Where a light aircraft's landing gear meets its body, an aluminium block is held against a 6 mm aluminium bridge with a 3 mm aluminium frame behind it, and an M8 screw, its 13 mm head on the frame's side, clamps the three. A hard landing pushes the block sideways with about 15 kN at this point, which the screw must not feel; the part to be designed takes that shear, in holes that will be reamed to suit it through frame and bridge and up to 9 mm deep into the block, ahead of the screw's thread. Forty are needed a year, outdoors on grass strips.

Shear at the face between block and bridge sets the diameter. Round an 8.2 mm bore for the screw, an outside of 12 mm leaves 60 mm² of steel: 15,000 N / 60 = 250 MPa. A 10 mm bush would have 26 mm² and see 580 MPa. S355 steel yields in shear at about 200 MPa, so I turn the bush from tempered 42CrMo4, which stands about 430, and black and oil it against rust, since the black alone hardly holds it off.

It reaches 8.2 mm into the block. There it bears with 15,000 / (12 × 8.2) = 152 MPa, which the aluminium can take. Since the hole is 9 mm deep, the bush never bottoms, and the screw clamps frame, bridge and block instead of the bush.

A flange 16 mm across and 1.6 mm thick serves as the screw's washer and keeps the bush in place. The leading edge is chamfered by 0.4 mm to enter the reamed holes.

CAD program (FreeCAD, mm):

```python
"""Block bush."""

import FreeCAD as App
import Part
from FreeCAD import Vector

MAIN_FRAME_T = 3
SHEAR_D = 12
SHEAR_BORE = 8.2
SHEAR_IN = 8.2
BRIDGE_T = 6


def make_turned(profile):
    points = [Vector(x, 0, z) for x, z in profile]
    face = Part.Face(Part.makePolygon(points + points[:1]))
    return face.revolve(Vector(0, 0, 0), Vector(0, 0, 1), 360)


WASHERS = {4: (4.3, 9, 0.8), 6: (6.4, 12, 1.6), 8: (8.4, 16, 1.6), 12: (13, 24, 2.5)}  # ISO 7089


def shear_bush(grip):
    """From its end in the block to its flange, which is the bolt's washer."""
    inside, outside, length, (_, flange, thickness) = SHEAR_BORE / 2, SHEAR_D / 2 - 0.01, SHEAR_IN + grip, WASHERS[8]
    return (inside, 0), (outside - 0.4, 0), (outside, 0.4), (outside, length), (flange / 2, length), (flange / 2, length + thickness), (inside, length + thickness)


BLOCK_BUSH = shear_bush(BRIDGE_T + MAIN_FRAME_T)
block_bush = make_turned(BLOCK_BUSH)

result = block_bush
Part.show(result)
```
